At the end of a drone's front arm, this part joins tube, motor and landing leg. Heights count from the motor's mounting face, distances from the rotor's axis.

- Motor: base 31 mm across, four M3 screws on a 16 × 19 mm cross. Its shaft and clip reach 1.7 mm below the face. A 35 mm bell spins from 6.5 mm above it.
- Arm: a tube of 10 × 8 mm, ending 26 mm from the axis. Its centre line passes 6.5 mm below the face, and the rotor leans 2° along it.
- A 2 mm pin through one wall of the tube, 41 mm out, sets a sideways cant of 3°, mirrored between left and right arms.
- Leg: its flange meets the pod 15.5 mm down, with a 30.8 mm spigot and three 2.2 mm thread-forming screws at 14 mm radius.
- Three motor wires and an antenna lead pass into the tube.
- Loads: 10.6 N of thrust, 30 N from a hand. Rain must drain.
- 600 a year, one design for both sides.

Three neighbours meet here at odd angles, with wires between them. I print the pod in PA12, where the 2° lean and the bend in the cable way cost nothing.

The motor sits in a cup, 36 mm outside and 31.4 inside, on a floor 2.5 mm thick. The cup's rim stands 5 mm above that floor and ends 1.5 mm below the spinning bell. A 9 mm hole clears shaft and clip, and lets water that seeps under the motor down into the leg.

Below the floor the cup is open for the leg's spigot. Three bosses with 1.8 mm holes take its screws.

A neck blends from the cup to a rounded 14 mm square round the tube. The socket is 20 mm deep and 10.2 wide, which leaves room for adhesive and 1.9 mm of wall. An 8 mm bore and an upright slot lead the wires on.

Two pin holes, one for each cant, make the same pod fit left and right. They are drilled after printing, since they set the rotor's angle.

CAD program (CadQuery, mm):

```python
"""Front pod. The origin is where the tube's centre line meets the rotor's axis, 6.5 below the motor's mounting face; the tube lies toward -x."""

import math
import cadquery as cq

FRONT = dict(twist=3, lean=2)
ROOT_SIZE = 14
TUBE_BORE = 8
SOCKET_D = 10.2
POD_SEAT = 26
POD_SOCKET = 46
CLOCK_SEAT = 2.03
CLOCK_FROM_END = 5
POD_D, POD_BORE, MOTOR_SUNK, POD_FLOOR = 36, 31.4, 5, 2.5
FRONT_POD = (-9, 11.5)  # underside and top, from the tube's level
LEG_SCREWS = [(14, 0), (0, 14), (0, -14)]
BELL_D = 35
MOTOR_HOLES = [(r * math.cos(a), r * math.sin(a))
               for r, a in zip((8, 9.5) * 2, (math.radians(45 + 90 * k) for k in range(4)))]  # standard 16 x 19 motor cross


def section(x, half, z0, z1, radius):
    """A rounded rectangle across the tube, x from the rotor's axis."""
    wire = cq.Wire.makePolygon(
        [cq.Vector(-x, y, z) for y, z in ((-half, z0), (half, z0), (half, z1), (-half, z1))], close=True)
    return wire.fillet2D(radius, wire.Vertices())


def rod(d, start, end, spots=((0, 0),)):
    return cq.Workplane("XY", origin=(0, 0, start)).pushPoints(spots).circle(d / 2).extrude(end - start)


def lean(body):
    """Tilt a body from the level to the tube's centre line."""
    return body.rotate((0, 0, 0), (0, 1, 0), FRONT["lean"])


rows = [(10, 14, -8.5, 9.5, 3), (18, 10, -7.8, 7.8, 3.5), (26, 7.6, -7, 7.1, 4), (34, 7, -7, 7, 4.5),
        (POD_SOCKET - 4, 7, -7, 7, 4.5), (POD_SOCKET, 7, -7, 7, 4.5)]

low, top = FRONT_POD
seat = top - MOTOR_SUNK

neck = cq.Workplane(obj=cq.Solid.makeLoft([section(*row) for row in rows])).faces("<X").edges().chamfer(0.7)
part = (
    lean(neck)
    .cut(rod(BELL_D + 3, top, top + 20))
    .cut(rod(POD_D + 8, low - 10, low))
    .union(rod(POD_D, low, top).faces("<Z").edges().chamfer(0.8))
)

# inside
part = (
    part
    .cut(rod(POD_BORE, seat, top))
    .cut(rod(POD_BORE, low, seat - POD_FLOOR))
    .union(rod(5.4, low, seat - 1, LEG_SCREWS))
    .cut(rod(1.8, low, low + 7.8, LEG_SCREWS))
    .cut(rod(3.4, low, top, MOTOR_HOLES))
    .cut(rod(9, low, top))
)

socket = (
    cq.Workplane("XY")
    .polyline([
        (-POD_SOCKET, 0),
        (-POD_SOCKET, SOCKET_D / 2 + 0.4),
        (-POD_SOCKET + 0.4, SOCKET_D / 2),
        (-POD_SEAT, SOCKET_D / 2),
        (-POD_SEAT, TUBE_BORE / 2),
        (-12, TUBE_BORE / 2),
        (-12, 0),
    ])
    .close()
    .revolve(360, (0, 0, 0), (1, 0, 0))
)
part = part.cut(lean(socket))

# A pod has a hole for the left arm and one for the right
for angle in (-FRONT["twist"], 180 + FRONT["twist"]):
    pin = (
        cq.Workplane("XZ")
        .circle(CLOCK_SEAT / 2)
        .extrude(-ROOT_SIZE)
        .rotate((0, 0, 0), (1, 0, 0), angle)
        .translate((CLOCK_FROM_END - POD_SOCKET, 0, 0))
    )
    part = part.cut(lean(pin))

slot = (
    cq.Workplane("XY", origin=(-12.5, 0, low))
    .rect(6, 6.8)
    .extrude(top - low)
    .edges("|Z")
    .fillet(1.5)
)
result = part.cut(slot)
```
